- A therapy robot straddles a wheelchair with two low legs. This part is one leg, from the front caster back to the slanting frame member.
- Datum: the point where the centrelines of leg and slanting member cross; distances run forward.
- The slanting member is 60 × 60 mm steel tube with 2.5 mm wall, in the same horizontal plane, turned 40° toward the machine's middle.
- Caster axis: 479 mm. An 80 × 80 mm caster pad is welded below the leg there.
- A plastic cap slips over the front end. Its single M2.5 screw enters from above at 478 mm, 60 mm behind the leg's tip.
- Worst load: 900 N upward at the wheel, up to 42 mm ahead of the caster axis, when the machine rocks on two diagonal wheels.
- Room: 45 mm each side of the centreline, for the wheelchair.
- Needed: 100 a year, half for each side of the machine.

A straight cantilever with one angled joint suits sawn tube. I use the slanting member's own section, 60 × 60 × 2.5 in S235, so the walls meet all round the weld.

At the joint, 900 N × 0.521 m = 469 Nm. The section modulus is about 10,100 mm³ with rounded corners, so the stress is 46 MPa. That leaves ample margin for the weld and for knocks.

The centreline length is 538 mm. The rear end is mitred 20°, half of the 40° turn, so both tubes present the same cut face. The front end is square and disappears under the cap.

The M2.5 hole goes through both the top and bottom walls. Turning the leg over reverses the mitre and brings the other hole to the top, so one part serves left and right. Powder coat follows welding.

The part in build123d (millimetres):

```python
"""Fork leg. X runs rearward from the front tip; the brief's datum is at x = 538."""

from math import cos, radians, sin
from build123d import *

def polar(radius, angle):
    return radius * cos(radians(angle)), radius * sin(radians(angle))


TUBE = 60
TUBE_WALL = 2.5
TUBE_R = 5
TOE_X = -659
KNEE_X = -121
KNEE_ANGLE = 40
TOE_SCREW_X = 60
DOWN = (Align.CENTER, Align.CENTER, Align.MAX)


def top(z):
    return Plane.XY.offset(z)


def drill(face, spots, diameter, depth):
    with Locations(face), Locations(*spots):
        Cylinder(diameter / 2, depth, align=DOWN, mode=Mode.SUBTRACT)


def box_tube(width, height, wall, radius, length, mitres=(0, 0)):
    """Rectangular tube along X from 0 to length, with its ends mitred in plan."""
    with BuildPart() as tube:
        with BuildSketch(Plane.YZ.offset(-width)):
            RectangleRounded(width, height, radius)
            if radius > wall:
                RectangleRounded(width - 2 * wall, height - 2 * wall, radius - wall, mode=Mode.SUBTRACT)
            else:
                Rectangle(width - 2 * wall, height - 2 * wall, mode=Mode.SUBTRACT)
        extrude(amount=length + 2 * width)
        for x, mitre, keep in zip((0, length), mitres, (Keep.TOP, Keep.BOTTOM)):
            split(bisect_by=Plane((x, 0, 0), z_dir=(*polar(1, -mitre), 0)), keep=keep)
    return tube.part


def base_tube(length, mitres=(0, 0)):
    return box_tube(TUBE, TUBE, TUBE_WALL, TUBE_R, length, mitres)


with BuildPart() as leg:
    add(base_tube(KNEE_X - TOE_X, (0, -KNEE_ANGLE / 2)))
    drill(top(TUBE / 2), [(TOE_SCREW_X, 0)], 2.5, TUBE)  # through both walls, so that the leg serves either side

result = leg.part
```
